Each network card needs a white identity label on the inner face of its bracket, to be read once the card is out of the server. Please choose its size and stock.

Measured from the tip of the bracket's tongue, the tongue is 10.2 mm wide for the first 7.9 mm. It then widens at 45° to the full 18.42 mm. The tip drops into a slit in the chassis, so keep the first 7 mm bare. A cut-out in the plate begins at 15.2 mm. The surface is nickel-plated steel, warm and in moving air for years, and the label must not come loose inside a server. We need 100,000 a year.

Between the bare tip and the cut-out there are 8.2 mm of length to use, and the label starts where the tongue is still narrow. I make it 6.2 mm long and 9.5 mm wide. Placed from 7.5 to 13.7 mm, it keeps 0.35 mm from each edge of the tongue and 1.5 mm from the cut-out, so small errors in placing do no harm.

The stock is self-adhesive white polyester, 0.1 mm thick. It keeps its size when warm and does not tear into scraps as paper can.

The corners have a 0.8 mm radius, because a square corner is the first place to lift in moving air. The labels are kiss-cut on a liner, ready to print and peel.

CAD program (CadQuery, mm):

```python
"""Bracket label. The origin is the middle of its adhesive side, 10.6 mm from the tongue's tip; x runs along the bracket, away from the tip."""

import cadquery as cq

LABEL_T, LABEL_R = 0.1, 0.8
TAG = (6.2, 9.5)


def sticker(length, width, thickness):
    return (
        cq.Workplane("XY")
        .rect(length, width)
        .extrude(thickness)
        .edges("|Z")
        .fillet(LABEL_R)
    )


result = sticker(*TAG, LABEL_T)
```
